- Insulating body for a contactor's charging contacts: 400 V, pulses of 440 A. 4,000 a year.
- Datum: centre of its underside, on a cover with 3 mm pegs at (22.9, -26.4) and (-22.9, 26.4). Wire holes in the cover start at y ±30.5 and stay open.
- 2.9 screws pass through at (8.5, 24.5), (-8.5, -24.5). Lid at z 31.5.
- Plunger: bar 41 x 7 x 2, top at z 11 at rest, moves 4.2 down; posts 4.4 thick on seats 2 x 7, at x -17, 0, 17.
- Each post carries a bridge 7 x 21 along y, which must not turn.
- Six contact strips at those x: 7 wide, y 5.5 to 23.5 on both sides, underside z 13; 2.2 screw at y 14; M3 terminal screw at y 20, tip at z 10.3, in a thread collar 4.5 thick that reaches down to z 11.7.
- Wire forks slide in from the ends, 22° aslant: they cross the end wall 3.7 beside the strip's middle, toward +x at the +y end and toward -x at the other.
- Flags 2 x 5 pass at (±22, 0).
- Clearance 5.5 between phases.

The plunger works below and the live contacts above, so the block is a box with a deck between two rooms. Flame-retardant, glass-filled polyamide insulates and holds the screws. Moulding forms both rooms from opposite sides, without slides.

The footprint is 53 x 60, which ends 0.5 short of the wire holes. The cover's pegs fit straight into two inner corners with 0.1 play.

The deck is 3 mm thick, and its underside stops the plunger at rest. Slots of 5.2 x 7.4 pass posts and seats.

Above it are three chambers, 15 wide at the rim, where the walls between them are 2 mm thick and the drafted outer walls 1.7 mm. Small ribs leave 7.4 for each 7 mm bridge and keep it straight.

The terminal screws' tips are live and point at the plunger's room. Each ends in a blind pocket with a 1.5 mm floor. Open slots in the end walls let the forks slide under their screws.

The part in FreeCAD (millimetres):

```python
"""Early-make block. Its underside, the brief's datum, lies at z 87.5 here."""

import math
import FreeCAD as App
import Part
from FreeCAD import Vector

K_WALL = 2
K_CORNER = 1
K_RIB = 1.5
POLE = 17
POLES = (-POLE, 0, POLE)
STROKE = 6
MAIN_GAP = 4
LEAD_GAP = 2.8
FIT = 0.4
PASS = 3.2
BOSS = 6.4
SMALL_PILOT = 1.85
SMALL_PILOT_DEEP = 5.7
SMALL_BOSS = 5
CORE_H = 22
ARMATURE_H = 21
PAD_T = 2
CORE_Z = K_WALL + PAD_T
ARMATURE_TOP = CORE_Z + CORE_H + STROKE + ARMATURE_H
STRIP_T = 1.5
CROSSBAR = (46, 10, 3)
CROSSBAR_TOP, CROSSBAR_STOP = ARMATURE_TOP + CROSSBAR[2], 4.5
DECK_Z = CROSSBAR_TOP + CROSSBAR_STOP
STRAP_Z = DECK_Z + K_WALL
STRAP_T = 2.5
STRAP_SUNK = 1
TIP_T = 1
BRIDGE_Z = STRAP_Z + STRAP_T + 2 * TIP_T + MAIN_GAP
BRIDGE = (8, 35, 1.5)
CONTACT_SPRING = dict(outer=5.5, wire=0.55, fitted=10, free=13, coils=6)
POST_STEM = (4, 5)
WINDOW_TOP = BRIDGE_Z + BRIDGE[2] + CONTACT_SPRING["fitted"]
POST_TOP = WINDOW_TOP + K_WALL
STEM_TOP = POST_TOP + POST_STEM[1]
CHANNEL = 15
SMALL_POCKET = 4.9  # under the M3 terminals
COVER_Z = POST_TOP + 1
COVER_SCREWS = [(POLE / 2, 24.5), (-POLE / 2, -24.5)]
KEEPER = (14, 2)
MAGNET = (10, 5)
MAGNET_Z = STEM_TOP + KEEPER[1]
BLOCK_Z, BLOCK_W, BLOCK_L = COVER_Z + K_WALL, 53, 60
BLOCK_DECK = MAGNET_Z + MAGNET[1] + K_WALL
LEAD_Z, LEAD_W, LEAD_FROM, LEAD_TO, LEAD_FIXING_Y, LEAD_SCREW_Y = BLOCK_DECK + K_WALL, 7, 5.5, 23.5, 14, 20
LEAD_TIP_T = 0.8
LEAD_TIP_Y = 8
PLUNGER_POST = 4.4
PLUNGER_SEAT = (2, 7)
LEAD_BRIDGE = (7, 21, 1)
LEAD_BRIDGE_Z = LEAD_Z + STRIP_T + 2 * LEAD_TIP_T + LEAD_GAP
LEAD_SPRING_Z = LEAD_BRIDGE_Z + LEAD_BRIDGE[2]
LEAD_CUP, LEAD_POCKET = (7.9, 7.9, 3.5), 4
LEAD_PORT = (7, 5.5)
LEAD_PORT_X = 3.7
LID_Z = 119
FLAG_WINDOW = (2.8, 5.8)
FLAG_X = 22
DRAFT, ROOT_R = 0.6, 0.5
BOTH = (-1, 1)


def outline(z, wide, long, r=0):
    """A rectangle on the level z, with its corners rounded if r is given."""
    x, y = wide / 2, long / 2
    if not r:
        return Part.makePolygon([Vector(-x, -y, z), Vector(x, -y, z), Vector(x, y, z), Vector(-x, y, z), Vector(-x, -y, z)])
    up = Vector(0, 0, 1)
    return Part.Wire([
        Part.makeLine(Vector(-x + r, -y, z), Vector(x - r, -y, z)),
        Part.makeCircle(r, Vector(x - r, -y + r, z), up, 270, 360),
        Part.makeLine(Vector(x, -y + r, z), Vector(x, y - r, z)),
        Part.makeCircle(r, Vector(x - r, y - r, z), up, 0, 90),
        Part.makeLine(Vector(x - r, y, z), Vector(-x + r, y, z)),
        Part.makeCircle(r, Vector(-x + r, y - r, z), up, 90, 180),
        Part.makeLine(Vector(-x, y - r, z), Vector(-x, -y + r, z)),
        Part.makeCircle(r, Vector(-x + r, -y + r, z), up, 180, 270),
    ])


def pads(z, wide, long, amount, *centres, r=0, taper=DRAFT):
    """Rectangular blocks from the level z, narrowing by the mould's draft."""
    foot = outline(z, wide, long, r)
    if taper:
        inset = abs(amount) * math.tan(math.radians(taper))
        end = outline(z + amount, wide - 2 * inset, long - 2 * inset, r - inset if r else 0)
        solid = Part.makeLoft([foot, end], True, True)
    else:
        solid = Part.Face(foot).extrude(Vector(0, 0, amount))
    return [solid.translated(Vector(x, y, 0)) for x, y in centres or [(0, 0)]]


def discs(z, d, amount, *centres):
    """Round blocks from the level z, narrowing by the mould's draft."""
    inset = abs(amount) * math.tan(math.radians(DRAFT))
    way = Vector(0, 0, math.copysign(1, amount))
    return [Part.makeCone(d / 2, d / 2 - inset, abs(amount), Vector(x, y, z), way) for x, y in centres]


def round_inside_corners(shape, radius=ROOT_R):
    """Fillets every sharp hollow edge that the moulding has so far; seats and windows are cut afterwards."""
    edges = []
    for edge in shape.Edges:
        box, centre = edge.BoundBox, edge.CenterOfMass
        # the ceiling of the cavity, the floors of the channels and the feet of the guides
        level = box.ZLength < 0.01 and min(abs(centre.z - BLOCK_DECK), abs(centre.z - deck)) < 0.01
        # where the guides meet the channels' walls
        at_guide = abs(centre.y) < LEAD_TIP_Y + K_RIB and deck < centre.z < LEAD_SPRING_Z + 1.01
        at_wall = min(abs(centre.x - x) for x in POLES) > CHANNEL / 2 - 0.5
        if level or (at_guide and at_wall):
            edges.append(edge)
    return shape.makeFillet(radius, edges)


def at_poles(y, aside=0):
    """Both ends of a contactor's three poles: the line side, then the load side, which is the same turned half round."""
    return [(x + side * aside, side * y) for side in (1, -1) for x in POLES]


POSTS = [(x, 0) for x in POLES]
FLAGS = [(-FLAG_X, 0), (FLAG_X, 0)]

deck, way = LEAD_Z + STRAP_SUNK, LEAD_BRIDGE[0] + FIT
guides = [spot for side in BOTH for spot in at_poles(LEAD_TIP_Y, side * (way + CHANNEL + FIT) / 4)]

block = pads(BLOCK_Z, BLOCK_W, BLOCK_L, LID_Z - BLOCK_Z)[0]
block = block.cut(pads(BLOCK_Z, BLOCK_W - 2 * K_WALL, BLOCK_L - 2 * K_WALL, BLOCK_DECK - BLOCK_Z, r=K_CORNER))
block = block.cut(pads(LID_Z, CHANNEL, BLOCK_L - 2 * K_WALL, deck - LID_Z, *POSTS, r=K_CORNER))
block = block.fuse(pads(deck, (CHANNEL + FIT - way) / 2, K_RIB, LEAD_SPRING_Z + 1 - deck, *guides)).removeSplitter()  # they keep the bridges from turning
block = round_inside_corners(block)
block = block.cut(pads(LID_Z, LEAD_PORT[0] + FIT, 3 * K_WALL, deck - LID_Z, *at_poles(BLOCK_L / 2, LEAD_PORT_X))).removeSplitter()
block = block.fuse(discs(deck, BOSS, LID_Z - deck, *COVER_SCREWS)).removeSplitter()
pillars = [(x, y + math.copysign(K_WALL / 2, y)) for x, y in COVER_SCREWS]
block = block.fuse(pads(BLOCK_DECK, BOSS, BOSS + K_WALL, BLOCK_Z - BLOCK_DECK, *pillars, r=K_CORNER)).removeSplitter()  # pillars on the end walls
for end in (BLOCK_Z, LID_Z):
    block = block.cut(discs(end, PASS + 0.2, BLOCK_DECK - end, *COVER_SCREWS))
block = block.fuse(pads(BLOCK_DECK, *LEAD_CUP[:2], -LEAD_CUP[2], *at_poles(LEAD_SCREW_Y))).removeSplitter()  # blind pockets under the screws
block = block.fuse(pads(BLOCK_DECK, SMALL_BOSS, SMALL_BOSS, LEAD_Z - SMALL_PILOT_DEEP - 1 - BLOCK_DECK, *at_poles(LEAD_FIXING_Y))).removeSplitter()
block = block.cut(pads(deck + ROOT_R, LEAD_W + 0.2, LEAD_TO - LEAD_FROM + 0.2, -STRAP_SUNK - ROOT_R, *at_poles((LEAD_FROM + LEAD_TO) / 2), taper=0))
block = block.cut(discs(LEAD_Z, SMALL_POCKET, -LEAD_POCKET, *at_poles(LEAD_SCREW_Y)))
block = block.cut(discs(LEAD_Z, SMALL_PILOT, -SMALL_PILOT_DEEP, *at_poles(LEAD_FIXING_Y)))
block = block.cut(pads(deck, PLUNGER_POST + 2 * FIT, PLUNGER_SEAT[1] + FIT, BLOCK_DECK - deck, *POSTS, r=ROOT_R, taper=0))
block = block.cut(pads(LID_Z, *FLAG_WINDOW, BLOCK_DECK - LID_Z, *FLAGS, r=ROOT_R, taper=0))

result = block.removeSplitter()
Part.show(result)
```
